Facility water leaves a cooling unit through pipes of one standard, while the pipework inside follows another. This part joins the two.
- Lower end: welded to a 316 stainless clamp ferrule, 152.4 mm outside with a 2.8 mm wall.
- Upper end: welded to a 316 stainless pipe, 168.3 mm outside with a 3.42 mm wall, on the same axis.
- Room between the two: up to 60 mm.
- Water at 10 bar, tested at 15; flow up to 5,000 l/min in either direction.
- Bending moment up to 150 Nm when site pipes are fitted.
- 400 a year.

Both ends are butt welds, and these go best between equal walls. I therefore match each neighbour's diameter and wall, and join them by a cone, in a piece 45 mm long over all. The material is 316, like the parts it is welded to.

The narrow end starts with 6 mm of plain tube, so the weld does not sit on the cone's edge. The cone takes 19 mm, at about 23 degrees on the outside, and keeps a step out of the flow. A 20 mm cylinder at the wide end keeps that weld clear as well, and gives the chuck something to hold.

The cone is thinnest at its narrow end, about 2.6 mm square to the surface. Hoop stress there is 1 MPa × 76.2 / (2.58 × cos 23°) = 32 MPa at working pressure. 150 Nm adds about 3 MPa. It is turned in two chuckings and passivated after welding.

The model, in CadQuery:

```python
"""Stub adapter."""

import cadquery as cq

TUBE, TUBE_WALL = 152.4, 2.8
R_OUT, R_IN = TUBE / 2, TUBE / 2 - TUBE_WALL
LIP_END = 6
ADAPTER, ADAPTER_LAND = 45, 20
STUB, STUB_WALL = 168.3, 3.42  # NPS 6, plain end

outer, inner, land = STUB / 2, STUB / 2 - STUB_WALL, ADAPTER - ADAPTER_LAND

result = (
    cq.Workplane("XZ")
    .polyline([
        (R_IN, 0),
        (R_OUT, 0),
        (R_OUT, LIP_END),
        (outer, land),
        (outer, ADAPTER),
        (inner, ADAPTER),
        (inner, land),
        (R_IN, LIP_END),
    ])
    .close()
    .revolve(360, (0, 0, 0), (0, 1, 0))
)
```
